This housing holds two air-driven racks and the pinion between them. Datum: its centre, x across, y up, z lengthwise.

- Racks 68.5 mm long run in 14 mm bores at x = ±12.5, y = 1. They travel 31.4 mm plus 0.9 mm adjustment at each end, and go in with seals fitted.
- The vertical pinion is 23 mm over its teeth, from y = -7 to 9. Bearings: 26 x 5 mm above, 30 x 7 mm below.
- Top and bottom faces are at y = ±17. Top: M5 at x = ±8, z = ±28, and M3 at z = ±16.8. Bottom: M6 at x = ±9.5, z = ±28.5.
- End covers use M4 at (18.5, 12.5), (7.5, -12.5), (-7.5, 12.5), (-18.5, -12.5), and 3 mm dowels at (10, 12.5), (0, -12.5).
- Air crosses end to end at (18, -12) and (-18, 12).
- Magnetic switches mount on the sides.
- 0.7 MPa; 1,000 a year.

Side slots and both air passages run the full length, so they belong in an extruded 6063 section. The length is 102 mm, because rack, travel and adjustment need 68.5 + 31.4 + 1.8 = 101.7 mm. The section is 50 mm wide, which leaves 2.5 mm between each rack bore and the floor of its switch slot. Hoop stress there is 0.7 × 7 / 2.5 = 2 MPa.

The pinion's bore is 26 mm right through. From below it opens to 30 mm for 10 mm, ending 0.7 mm short of the reliefs in the rack bores, and that step locates the lower bearing. Both seats are bored in one set-up.

Where the pinion breaks into the rack bores, the edges would cut the seals during assembly. A 14.6 mm relief with 30° ramps, set 0.4 mm toward the pinion, carries the seals clear. Two 2.05 mm holes from the top take setting pins that hold the racks until the pinion is in mesh. Anodising gives the reamed bores a wearing surface.

CAD program (CadQuery, mm):

```python
"""Rotary body."""

import math
import cadquery as cq

LEAD = 0.5  # lead-in chamfer of bores and spigots
EDGE = 0.3  # broken edge
RAMP = 30  # slope of a seal's lead-in, from the axis
POINT = 140  # point angle of the drills
M3 = (3, 0.5, 2.5)
M4 = (4, 0.7, 3.3)
M5 = (5, 0.8, 4.2)
M6 = (6, 1, 5)
HEAD_H, TUBE_L, ROD_COVER_H, BLOCK_H = 28, 60.5, 36, 16.5
MOUNT_DEPTH = 7
Z_TUBE = HEAD_H
Z_ROD_COVER = Z_TUBE + TUBE_L
Z_BLOCK = Z_ROD_COVER + ROD_COVER_H
Z_ROTARY = Z_BLOCK + BLOCK_H
EAR_SCREW_X = 9.5
EAR_SCREW_Y = 28.5
BODY_W, BODY_H, BODY_L, BODY_R = 50, 34, 102, 1.5
BOLT_X, RACK_Y = 13, 1
RACK_X, RACK_BORE, RACK_LEAD = 12.5, 14, 0.4
WINDOW_D, WINDOW_L, WINDOW_OFFSET = 14.6, 24.6, 0.4  # a relief, set toward the pinion, takes the seals clear over its window's edges
TIMING_X = 14
TIMING_Y = 7
TIMING_D = 2.05
DOWELS = [(10, 12.5), (0, -12.5)]  # set unevenly, so that each end cover goes on one way only
DOWEL_L = 8
DOWEL_DRILL = 2.8
DOWEL_TIGHT = 2.98
GROOVE_X, GROOVE_W = 22, 8.6
SLOT_W, SLOT_H = 11.2, 1.8  # undercut for the switch nuts
SCREW_OFFSET = 5.5
SCREW_Y = 12.5
SCREW_TAP, EAR_TAP = 10.5, 8.5
PASSAGE_X, PASSAGE_Y, PASSAGE_D = 18, 12, 3
TOP_SCREW_X, TOP_SCREW_Y = 8, 28  # 4 x M5 top mounting
Z_MID = Z_ROTARY + BODY_H / 2
Z_RACK = Z_MID + RACK_Y
GEAR_W = 16
B6803, B6903 = (17, 26, 5, 19.9), (17, 30, 7, 21.2)  # bore, outside, width, inner ring
Z_GEAR = Z_RACK - GEAR_W / 2
LOWER_SEAT = Z_GEAR - Z_ROTARY
STEADY_SCREW_Y = 16.8
STEADY_TAP = 7
EAR_SCREWS = [(sx * EAR_SCREW_X, sy * EAR_SCREW_Y) for sx in (-1, 1) for sy in (-1, 1)]
TOP_SCREWS = [(sx * TOP_SCREW_X, sy * TOP_SCREW_Y) for sx in (-1, 1) for sy in (-1, 1)]
STEADY_SCREWS = [(0, s * STEADY_SCREW_Y) for s in (-1, 1)]
RACKS = [(s * RACK_X, RACK_Y) for s in (-1, 1)]
BOLTS = [(s * BOLT_X, RACK_Y) for s in (-1, 1)]
WINDOWS = [(s * (RACK_X - WINDOW_OFFSET), RACK_Y) for s in (-1, 1)]
TIMING_HOLES = [(s * TIMING_X, -s * TIMING_Y) for s in (-1, 1)]
PASSAGES = [(s * PASSAGE_X, -s * PASSAGE_Y) for s in (-1, 1)]
COVER_SCREWS = [(x + s * SCREW_OFFSET, s * SCREW_Y) for x, _ in BOLTS for s in (-1, 1)]


def turned(*points):
    """A body of revolution about z through (diameter, z) points."""
    profile = cq.Workplane("XZ").polyline([(d / 2, z) for d, z in points]).close()
    return profile.revolve(360, (0, 0, 0), (0, 1, 0))


def cone_height(d):
    return d / 2 / math.tan(math.radians(POINT / 2))


def drill_depth(thread, depth):
    """Full depth of the core hole under a blind thread."""
    return depth + 1.5 * thread[1] + 0.05


def ramp(step):
    """Length of a seal's lead-in that rises by step."""
    return step / math.tan(math.radians(RAMP))


def bored(d, depth, lead=0.0):
    """The room of a hole that runs down from z = 0."""
    mouth = [(d + 2 * lead, 0), (d, -lead)] if lead else [(d, 0)]
    return turned((0, 0), *mouth, (d, -depth), (0, -depth))


def seal_bore(d, depth, lead):
    """The room of a bore that runs down from z = 0, and that a seal enters over a ramp."""
    return turned((0, 0), (d + 2 * lead, 0), (d, -ramp(lead)), (d, -depth), (0, -depth))


def dowel_hole(d, depth):
    """The room of a blind hole that is reamed to d, and drilled a little deeper."""
    drilled = depth + 1
    return turned((0, 0), (d + 2 * EDGE, 0), (d, -EDGE), (d, -depth), (DOWEL_DRILL, -depth), (DOWEL_DRILL, -drilled), (0, -drilled - cone_height(DOWEL_DRILL)))


def tapped(thread, depth, point=True):
    """The room of a tapped hole that runs down from z = 0, with its core hole and countersink."""
    d, _, core = thread
    drilled = drill_depth(thread, depth)
    return turned((0, 0), (d + 0.4, 0), (d, -0.2), (d, -depth), (core, -depth), (core, -drilled), (0, -drilled - point * cone_height(core)))


def cut(body, room, points, normal=(0, 0, 1)):
    """Takes a hole's room out of the body, at each point of a face that looks along normal."""
    for point in points:
        body = body.cut(cq.Workplane(obj=room.val().moved(cq.Plane(origin=point, normal=normal).location)))
    return body


def at(points, z):
    return [(x, y, z) for x, y in points]


def rotary_outline():
    """Corners of the rotary body's extruded section."""
    w, h = BODY_W / 2, BODY_H / 2
    slot = [(w, -GROOVE_W / 2), (GROOVE_X + SLOT_H, -GROOVE_W / 2), (GROOVE_X + SLOT_H, -SLOT_W / 2), (GROOVE_X, -SLOT_W / 2)]
    slot += [(x, -y) for x, y in reversed(slot)]
    right = [(w, -h), *[(x, y + RACK_Y) for x, y in slot], (w, h)]
    return right + [(-x, y) for x, y in reversed(right)]


def on_body(points, side):
    """Points of the plan, on the rotary body's top (+1) or underside (-1)."""
    return [(x, side * BODY_H / 2, -y) for x, y in points]


def window_relief():
    """The room of a rack bore's relief about z = 0, with a ramp at each end."""
    half, step = WINDOW_L / 2, 1
    return turned((0, -half - ramp(step)), (WINDOW_D - 2 * step, -half - ramp(step)), (WINDOW_D, -half), (WINDOW_D, half), (WINDOW_D - 2 * step, half + ramp(step)), (0, half + ramp(step)))


up, down = (0, 1, 0), (0, -1, 0)
body = (
    cq.Workplane("XY")
    .polyline(rotary_outline())
    .close()
    .extrude(BODY_L / 2, both=True)
    .edges("|Z and (>Y or <Y)")
    .fillet(BODY_R)
)
body = body.cut(cq.Workplane("XY").pushPoints(PASSAGES).circle(PASSAGE_D / 2).extrude(BODY_L / 2, both=True))
for s in (-1, 1):
    body = cut(body, seal_bore(RACK_BORE, BODY_L / 2, RACK_LEAD), at(RACKS, s * BODY_L / 2), (0, 0, s))
    body = cut(body, tapped(M4, SCREW_TAP), at(COVER_SCREWS, s * BODY_L / 2), (0, 0, s))
    body = cut(body, dowel_hole(DOWEL_TIGHT, DOWEL_L / 2), at(DOWELS, s * BODY_L / 2), (0, 0, s))
body = cut(body, window_relief(), at(WINDOWS, 0))
body = cut(body, bored(TIMING_D, BODY_H / 2 - RACK_Y), on_body(TIMING_HOLES, 1), up)
body = cut(body, bored(B6803[1], BODY_H, LEAD), on_body([(0, 0)], 1), up)
body = cut(body, bored(B6903[1], LOWER_SEAT, LEAD), on_body([(0, 0)], -1), down)
body = cut(body, tapped(M5, MOUNT_DEPTH, point=False), on_body(TOP_SCREWS, 1), up)
body = cut(body, tapped(M3, STEADY_TAP), on_body(STEADY_SCREWS, 1), up)
body = cut(body, tapped(M6, EAR_TAP, point=False), on_body(EAR_SCREWS, -1), down)

result = body
```
